- Protects the lower front edge and corners of a robot's metal torso when it falls forward or bumps into its gantry.
- Datum: the torso's mid-plane (y = 0), the front panel's face (x = 0, forward positive) and the floor's underside (z = 0), in mm.
- Torso: 236 wide, with square corners. The sides run back from the front panel.
- Threads behind clearance holes in the panel: M3 at y = ±96, z = 6 and 79.
- The panel's own screws at y = ±24 and ±72, z = 79, must stay within reach of a key.
- A battery hatch starts at z = 85 and has to lift out forward.
- Replaced when it is broken, by hand, with the torso closed.
- Outdoors, dry; black.
- Four a year, plus spares.

The part should give a little, wrap two corners and be cheap to replace in ones. PA12 printed in nylon powder does that without a tool.

It is a band 8 mm thick across the front, from z = 0 to 66, so the panel's screws at z = 79 stay free. At both ends it rises to z = 84, 1 mm under the hatch, and takes the upper pair of screws there. The lower pair sits in the band. All four heads sit in wells 4 mm deep, out of the way of a blow.

The corners get most of the material. Each has a horn that reaches 9 mm below the floor and about 7 mm beyond the side, and runs 30 mm back under the torso. Higher up, a 3 mm lip only 8 mm deep laps round the side.

Behind the band a hollow, 44 mm high and 5 mm deep, leaves a 3 mm skin that can flex before the panel is touched. The fit on the torso is 0.4 mm loose on each side.

The model, in FreeCAD:

```python
"""Torso bumper. Black band across the foot of the chest, with a horn at each lower corner.

Drawn from an origin inside and below the torso: the front panel's face lies at x = 94.5 and the floor's underside at z = 77.
"""

import math

import FreeCAD as App
import Part
from FreeCAD import Vector

CLEARANCE = {3: 3.4, 4: 4.5, 5: 5.5, 6: 6.6, 8: 9}
CAP_HEAD = {3: 5.5, 4: 7, 5: 8.5, 6: 10, 8: 13}
FLANGE_T = 7
CUP_END = 72
TORSO_D = 186
TORSO_W = 236
PANEL_T = 1.5
FLOOR_PILOT = 2  # the waist drive is let into the floor
FLOOR_Z = FLANGE_T + CUP_END - FLOOR_PILOT
DECK_T = 6
EDGE_ROW = 6
SHELVES = (153, 334)
BUMPER_SCREWS = [(y, z) for y in (-96, 96) for z in (FLOOR_Z + EDGE_ROW, SHELVES[0] + DECK_T / 2)]


def outline(x, points):
    """A flat face across x from corners (y, z) or (y, z, radius), given anticlockwise."""
    corners = [Vector(x, p[0], p[1]) for p in points]
    stations = []
    for i, p in enumerate(points):
        corner = corners[i]
        if len(p) == 2:
            stations.append((corner,))
            continue
        radius = p[2]
        back = (corners[i - 1] - corner).normalize()
        ahead = (corners[(i + 1) % len(corners)] - corner).normalize()
        angle = back.getAngle(ahead) / 2
        reach = radius / math.tan(angle)
        middle = corner + (back + ahead).normalize() * (radius / math.sin(angle) - radius)
        stations.append((corner + back * reach, middle, corner + ahead * reach))
    edges = []
    for i, station in enumerate(stations):
        edges.append(Part.LineSegment(stations[i - 1][-1], station[0]).toShape())
        if len(station) == 3:
            edges.append(Part.Arc(*station).toShape())
    return Part.Face(Part.Wire(edges))


def counterbores(x, places, size, sunk, depth):
    """Tools for screw holes that go in along -x from the face at x."""
    tools = []
    for y, z in places:
        mouth = Vector(x, y, z)
        tools.append(Part.makeCylinder((CAP_HEAD[size] + 1) / 2, sunk, mouth, Vector(-1, 0, 0)))
        tools.append(Part.makeCylinder(CLEARANCE[size] / 2, depth, mouth, Vector(-1, 0, 0)))
    return tools


BUMPER_T = 8

face, half, top = TORSO_D / 2 + PANEL_T, TORSO_W / 2 + 0.4, SHELVES[0] + 8

right = [(78, FLOOR_Z), (80, FLOOR_Z - 9, 3), (half + 7, FLOOR_Z - 9, 5), (half + 7, FLOOR_Z + 20, 3), (half + 3, FLOOR_Z + 24), (half + 3, top, 4), (88, top, 3), (80, top - 18)]
left = [(-p[0], *p[1:]) for p in reversed(right)]
bumper = outline(face + BUMPER_T, right + left).extrude(Vector(-BUMPER_T - 30, 0, 0))

torso = Part.makeBox(face, 2 * half, top + 1 - (FLOOR_Z - 0.4), Vector(0, -half, FLOOR_Z - 0.4))
bumper = bumper.cut(torso)

side = [(0, FLOOR_Z + 14), (face - 26, FLOOR_Z + 14), (face - 8, FLOOR_Z + 34), (face - 8, top + 1), (0, top + 1)]
side = [Vector(x, -half - 10, z) for x, z in side]
relief = Part.Face(Part.makePolygon(side + side[:1])).extrude(Vector(0, 2 * (half + 10), 0))
bumper = bumper.cut(relief)

# hollow behind
w, low, high = half - 0.3, FLOOR_Z + 37 - 22, FLOOR_Z + 37 + 22
hollow = outline(face, [(-w, low, 4), (w, low, 4), (w, high, 4), (-w, high, 4)]).extrude(Vector(BUMPER_T - 3, 0, 0))
bumper = bumper.cut(hollow)

for tool in counterbores(face + BUMPER_T, BUMPER_SCREWS, 3, BUMPER_T - 4, BUMPER_T):
    bumper = bumper.cut(tool)

result = bumper.removeSplitter()
Part.show(result)
```
